- At the end of a suction hose sits a rigid intake tube, 220 mm long, with a round end piece. If the hose slips off, both are lost among the pellets. This part ties hose, tube and end piece together.
- Measured along the tube from its hose end: the hose covers the first 40 mm, with its outside 27 mm from the axis. The tube's own surface is at 25.4 mm.
- A 3.5 mm tapping screw holds the hose at 20 mm; an M4 screw enters the end piece at 213 mm.
- The end piece's wider rim starts at 220 mm and reaches 31 mm from the axis.
- Air enters from the sides and below. Only the top is free, over a width of 35 mm.
- Pull: up to 100 N. It slides along thin film, so no sharp corners.
- 150 a year.

All three pieces can be reached along the top, so a straight flat strip does the job. I cut it by laser from 1.5 mm aluminium, 25 mm wide, which leaves the air openings free.

At a hole the section is (25 - 4.5) x 1.5 = 31 mm², and 100 N gives 3 MPa. The thickness is there to make the strip stiffer to handle, not for the pull. A hand can still bend it: the full section has 25 x 1.5² / 6 = 9.4 mm³, or 9.3 with its edges rounded, and 5052-H32 yields at about 190 MPa, so 1.8 N m is enough, or 18 N at 100 mm. Once screwed on, it can be pushed down only 1.6 mm, onto the tube, but it is no handle to lift the tube by.

It is 219.5 mm long and so ends just short of the rim, which shields its end from the film. The long edges are not shielded: left square from the laser, their upper corners would lie 31.1 mm from the axis, as far out as the rim, and could cut the film. So the strip is deburred, and its outline is rounded to 0.5 mm on both faces. The long edges still reach 31.0 mm and can touch the film, but with a round instead of a sharp corner. The holes' edges lie under the screws' heads and are only deburred. The corners are rounded, 3 mm at the hose and 6 mm at the tip. Both holes are 4.5 mm, at 20 and 213 mm, so the smaller tapping screw has some room for the hose's tolerance.

The hose stands 1.6 mm above the tube. Two 0.8 mm washers under the far end make up the difference, so the strip stays flat and needs no bend.

The model, in CadQuery:

```python
"""Pickup strap. Lies along the pickup's back, and ties it to the hose."""

import cadquery as cq

CLEAR = {3: 3.4, 4: 4.5, 5: 5.5, 6: 6.6, 8: 9, 10: 11}  # clearance holes, ISO 273
HOSE_LAP = 40
PICKUP_L = 220
TIP_SPIGOT = 14
PICKUP_STRAP_W, PICKUP_STRAP_T, PICKUP_SCREW_X = 25, 1.5, (HOSE_LAP / 2, PICKUP_L - TIP_SPIGOT / 2)
PICKUP_STRAP_EDGE = 0.5  # the long edges reach as far out as the rim, and must not cut the film

near, far = PICKUP_SCREW_X
strap = (
    cq.Workplane("XY")
    .box(PICKUP_L - 0.5, PICKUP_STRAP_W, PICKUP_STRAP_T, centered=(False, True, False))
    .edges("|Z and <X").fillet(3)
    .edges("|Z and >X").fillet(6)
    .faces("<Z or >Z").edges().fillet(PICKUP_STRAP_EDGE)
    .faces(">Z").workplane(origin=(0, 0, 0))
    .pushPoints([(near, 0), (far, 0)])
    .hole(CLEAR[4])
)

result = strap
```
